First gear of a toy-size gear motor, on the motor's own shaft at up to 12,500 rpm. Distances are from the motor's front face.

- Shaft: 2 mm steel, 9 mm long, knurled from 5.3 to 8.7 mm, 2.1 mm over the crests.
- It drives a 27-tooth crown gear at 3:1, module 0.5, whose teeth lie between 6.65 and 7.95 mm. The motor may shift a few tenths of a millimetre along its axis.
- The motor is slid into its case with the pinion already on, through a 6.25 mm hole.
- Torque: 2.5 mN·m with the motor stalled.
- 4,000 a year, fitted by hand press.

A ratio of 3:1 to 27 teeth gives nine. So few teeth have thin roots, so the profile is shifted out by 0.3 module, which makes each tooth about 0.11 mm thicker at the pitch circle. The tips come to 5.7 mm, and the pinion still passes the 6.25 mm hole.

It is 4 mm long and sits from 5 to 9 mm, so it overlaps the crown's teeth by at least 1 mm at each end and a small shift of the motor doesn't matter.

Acetal runs quietly against another plastic gear and can be pressed straight onto the knurl. The bore is 1.96 mm: it grips the plain shaft lightly, and the crests bite in by 0.07 mm to carry the torque. About 0.7 mm of wall remains under the tooth roots. A lead-in at one end starts it square on the shaft. The mould fills it evenly through a gate over the bore.

CAD program (CadQuery, mm):

```python
"""Motor pinion. z = 0 is its end with the lead-in, which sits 5 mm from the motor's front face; +z points away from the motor."""

from math import acos, cos, pi, radians, sin, tan
import cadquery as cq

LEAD_IN = 0.3
MODULE, PRESSURE_ANGLE, BACKLASH = 0.5, 20, 0.1
PINION_ADDENDUM, WHEEL_ADDENDUM, ROOT_CLEARANCE = 0.9, 1.2, 0.25  # in modules
PINION_TEETH = 9
PINION_SHIFT = 0.3
PIN_D = 2
PIN_GRIP = 0.04
PINION_L = 4


def involute(angle):
    return tan(angle) - angle


def half_tooth(teeth, shift, radius):
    """Half the angle that an involute tooth fills at this radius."""
    pitch, pressure = MODULE * teeth / 2, radians(PRESSURE_ANGLE)
    thickness = MODULE * (pi / 2 + 2 * shift * tan(pressure)) - BACKLASH / 2
    return thickness / (2 * pitch) + involute(pressure) - involute(acos(min(1, pitch * cos(pressure) / radius)))


def spur(teeth, shift):
    """The outline of a pinion, with a tooth on +x."""
    pitch = MODULE * teeth / 2
    root = pitch + MODULE * (shift - WHEEL_ADDENDUM - ROOT_CLEARANCE)
    tip = pitch + MODULE * (shift + PINION_ADDENDUM)
    base = pitch * cos(radians(PRESSURE_ANGLE))
    middle = (base + tip) / 2

    def point(tooth, side, radius):
        angle = 2 * pi * tooth / teeth + side * half_tooth(teeth, shift, radius)
        return radius * cos(angle), radius * sin(angle)

    outline = cq.Workplane("XY").moveTo(*point(0, -1, root))
    for k in range(teeth):
        if k > 0:
            outline = outline.lineTo(*point(k, -1, root))
        outline = (
            outline.lineTo(*point(k, -1, base))
            .threePointArc(point(k, -1, middle), point(k, -1, tip))
            .lineTo(*point(k, 1, tip))
            .threePointArc(point(k, 1, middle), point(k, 1, base))
            .lineTo(*point(k, 1, root))
        )
    return outline.close()


def gear_bore(diameter, low, high):
    """A bore with a lead-in at its lower end."""
    return (
        cq.Workplane("XZ")
        .polyline([(0, low), (diameter / 2 + LEAD_IN, low), (diameter / 2, low + LEAD_IN), (diameter / 2, high), (0, high)])
        .close()
        .revolve(360, (0, 0), (0, 1))
    )


result = spur(PINION_TEETH, PINION_SHIFT).extrude(PINION_L).cut(gear_bore(PIN_D - PIN_GRIP, 0, PINION_L))
```
